The beam bridges a pen plotter's bed and is the track for the pen carriage; 1,500 are needed a year. It rests on two plates whose centres are 422 mm apart. M5 screws come up from below at 185 and 237 mm to each side of its middle. Four V-wheels, 15.2 across with a 5.6 mm tread and 90 degree flanks, run on it with their axles 15.6 above and below its centre. A 6 mm wide toothed belt passes along each side, 6.4 mm from the centre, with its teeth reaching in to 5.4. Four 1.2 mm wires must lie out of the carriage's way. An idler comes to 243 mm from the middle at the left end. The carriage and pen weigh 0.51 kg, and sag must stay below 0.1 mm. The beam itself moves, so weight counts.

One section can be track, nut slot, belt channel and wire duct: a 20 mm square V-slot extrusion with a groove in every face. It is sawn from 6063-T6 bar, with no other machining.

The grooves are 9.6 wide at the mouth with 45 degree flanks. The wheels sink 2 mm into them, which puts the axles at 10 + 7.6 - 2 = 15.6. The side grooves are 6.1 deep, so their floors lie 3.9 from the centre and leave the belt's teeth about 1.5 mm. The bottom groove takes nuts for the M5 screws, and the wires lie in the top one.

The carriage's 5 N at mid-span, with a second moment taken low at 5,000 mm⁴, gives 5 x 422³ / (48 x 69,000 x 5,000) = 0.02 mm.

The length is 484. Each end is 5 mm past the outer screw, and the left one stops 1 mm short of the idler.

CAD program (build123d, mm):

```python
"""Beam, drawn standing on end: its length runs along z, with its middle at z = 0. All four faces are alike."""

from build123d import *

MODULE, PROFILE_R = 20, 1
SLOT_MOUTH, SLOT_GAP, SLOT_ROOM, SLOT_FLOOR = 9.6, 6.4, 11, 5.8
LIP_DEPTH, ROOM_DEPTH, SLOT_DEPTH = 1.8, 3.5, 6.1
CORE_D = 4.2
RAIL_VOID = [(6, 2.9), (2.9, 6), (2.9, 8.5)]  # one quarter of the hollow in a section with two cores; this beam has one core and no hollow
BEAM_LENGTH = 484


def both(half):
    """An outline that is symmetric about x, from its upper half."""
    return half + [(x, -y) for x, y in reversed(half)]


def left_and_right(half):
    """An outline that is symmetric about y, from its right half."""
    return half + [(-x, y) for x, y in reversed(half)]


def row(count, pitch):
    return [(k - (count - 1) / 2) * pitch for k in range(count)]


def profile_section(cores, core_d):
    """V-slot section with one core for each 20 mm of width."""
    vee = (SLOT_MOUTH - SLOT_GAP) / 2
    slot = left_and_right([(SLOT_MOUTH / 2, 0), (SLOT_GAP / 2, -vee), (SLOT_GAP / 2, -LIP_DEPTH), (SLOT_ROOM / 2, -LIP_DEPTH), (SLOT_ROOM / 2, -ROOM_DEPTH), (SLOT_FLOOR / 2, -SLOT_DEPTH)])
    faces = [Location((x, side * MODULE / 2), 90 - 90 * side) for x in row(cores, MODULE) for side in (-1, 1)]
    faces += [Location((side * cores * MODULE / 2, 0), -90 * side) for side in (-1, 1)]
    with BuildSketch() as section:
        RectangleRounded(cores * MODULE, MODULE, PROFILE_R)
        with Locations(*faces):
            Polygon(*slot[::-1], align=None, mode=Mode.SUBTRACT)
        with GridLocations(MODULE, 0, cores, 1):
            Circle(core_d / 2, mode=Mode.SUBTRACT)
        if cores == 2:
            Polygon(*both(left_and_right(RAIL_VOID)), align=None, mode=Mode.SUBTRACT)
    return section.sketch


with BuildPart() as beam:
    extrude(profile_section(1, CORE_D), amount=BEAM_LENGTH / 2, both=True)

result = beam.part
```
